A walking aid supports its wearer's left foot from inside an ordinary running shoe. The plate lies flat on the shoe's floor and carries the foot. Datum: a point on the foot's middle line below the ankle; x outward, y rearward.

- Shoe inside: 70 wide at the heel, 96 at the ball, floor from about y = 65 to y = -220.
- A steel bracket lies on top of the plate along the arch, x = -13 to 8, y = 6 to -96, and reaches out to x = 19 from y = -18 to -80. Three M5 countersunk screws come down through it at (-4, -3), (8, -38) and (-4, -87). Their tips end 0.5 mm below the plate; nothing else may stand out there.
- Load: 1000 N at the ball, y = -133.
- The plate adds to standing height: 3 mm at most.
- Damp, sweat, millions of steps.
- 40 a year.

With the load at the ball and the bracket ending at y = -96, the plate is a cantilever 37 mm long, so 37 N m bends it. At that line it is about 80 mm wide. In 3 mm thickness its section modulus is 120 mm³, and the stress is about 310 MPa on average. But the bracket holds only 21 mm of that width, so the stress gathers at its end: with half the width at work it is about 620 MPa. Soft stainless sheet would take a set, so I use hard 301 spring strip, which also stands sweat. Fully hard, it yields at about 965 MPa, but for millions of steps some 750 MPa is the limit even when dry. A plate of 2.5 mm would bear about 890 MPa at the bracket's end: it would take that load once, but not at millions of steps. So the plate is 3 mm thick, the most that the height allows, and the screws still reach through it. But sweat lowers the limit of 750, perhaps to below 620, so a 3 mm plate on its bracket must first stand two million loads of 1000 N at the ball, wet with salt water. If it cracks, the bracket's front end must be made wider, so that more of the plate's width works.

The outline is a foot's, 270 long, about 60 wide at the ankle and 88 at the ball, with the toe drawn inward. It leaves some 4 mm a side in the shoe.

The screws thread into the plate itself, because there is no room for nuts below. Six 24 mm holes lighten it, five from the ball forward and one under the heel. None lies between the bracket's end and y = -121, where the bending is highest.

The strip is laser-cut, then drilled and tapped in a jig.

CAD program (FreeCAD, mm):

```python
"""Left foot plate."""

import FreeCAD as App
import Part
from FreeCAD import Vector

STIRRUP_HOLES = [(-4, -3), (8, -38), (-4, -87)]
FOOT_PLATE_T = 3                                            # 620 MPa at the bracket's end; 2.5 would bear 890, too much for millions of steps
BALL_Y = -133
FOOT_PLAN = (58, -212, 30, 44)                              # heel, toe, half widths at ankle and ball
UP = Vector(0, 0, 1)


def rounds(spots, diameter, z0, z1):
    return [Part.makeCylinder(diameter / 2, abs(z1 - z0), Vector(x, y, min(z0, z1))) for x, y in spots]


def foot_plan(z, heel, toe, ankle, ball):
    """A left foot's outline: X outward, Y to the rear, the ankle at the origin."""
    ahead = lambda share: -15 + share * (toe + 15)
    skew = (toe + 50) / 25
    edge = [(0.7 * ankle, heel - 14, 0), (ankle, 15, 0), (ankle, -15, 0), ((ankle + ball) / 2, ahead(0.32), 0), (ball, ahead(0.6), 0), (0.64 * ball, ahead(0.9), 0.6 * skew)]
    points = [(0, heel)] + [(shift - x, y) for x, y, shift in edge] + [(skew, toe)] + [(shift + x, y) for x, y, shift in edge[::-1]]
    outline = Part.BSplineCurve()
    outline.interpolate(Points=[Vector(x, y, z) for x, y in points], PeriodicFlag=True)
    return Part.Face(Part.Wire([outline.toShape()]))


def make_left_foot_plate():
    plate = foot_plan(-FOOT_PLATE_T / 2, *FOOT_PLAN).extrude(UP * FOOT_PLATE_T)
    holes = rounds(STIRRUP_HOLES, 5, -FOOT_PLATE_T, FOOT_PLATE_T)
    # lightened only from the ball forward and under the heel, where it carries little moment
    holes += rounds([(x, y) for x in (-19, 15) for y in (BALL_Y, BALL_Y - 29)] + [(0, 38), (-5, -190)], 24, -FOOT_PLATE_T, FOOT_PLATE_T)
    return plate.cut(holes)


result = make_left_foot_plate()
Part.show(result)
```
